This removable cover closes a battery bay in a drone's hub and leaves a USB-C service socket reachable. Measure along the bay's edge from its datum, and up from the battery's mid-height: two posts with receptacles for 5 mm quarter-turn studs (heads 11 mm) stand at −66 and 149, structural blocks limit the length to −78 and 165, the floor plate is at −22.5 and the canopy's skirt, under which the cover must come out, at +23.5. The socket is at −45, on a wall 2.1 mm behind the posts' faces, and a plug shell of up to 20 × 9 mm must reach it. Foam pads at −10 and 122 pass on up to 15 N from the battery. It works outdoors and is handled at every battery change; 200 are needed a year.

The cover has to come off by hand, stay flat between two studs 215 mm apart and let a plug through. I cut it by laser from 1.9 mm 7075-T6 sheet, tumble it to take off the burr, and anodise it. The battery's 15 N, shared by the two pads, bends it to about 14 MPa, so the hard alloy is there against prying fingers.

It is 241 mm long, from −77 to 164, which leaves at least 1 mm to each block. At 44.6 mm high it stands 0.2 mm off the floor plate and passes 1.2 mm under the skirt. The stud holes are 5.3 mm.

The window is a 28 × 12 mm slot, 4 mm longer than the plug's shell at each end. Its near end stays 1.5 mm clear of the stud's head, so the head still seats on whole metal.

CAD program (CadQuery, mm):

```python
"""Port panel."""

import cadquery as cq

PLATE_T = 1.9
PANEL_SPAN = (-77, 164)
PANEL_H = 44.6
PANEL_POSTS = (-66, 149)
STUD_HOLE = 5.3
PORT_AT = -45
PORT_WINDOW = (28, 12)
port = True

panel = (
    cq.Workplane("XY")
    .center(sum(PANEL_SPAN) / 2, 0)
    .rect(PANEL_SPAN[1] - PANEL_SPAN[0], PANEL_H)
    .extrude(PLATE_T)
    .edges("|Z")
    .fillet(1)
    .faces(">Z")
    .workplane(origin=(0, 0, 0))
    .pushPoints([(t, 0) for t in PANEL_POSTS])
    .hole(STUD_HOLE)
)

if port:
    panel = (
        panel.faces(">Z")
        .workplane(origin=(0, 0, 0))
        .center(PORT_AT, 0)
        .slot2D(*PORT_WINDOW)
        .cutThruAll()
    )

result = panel
```
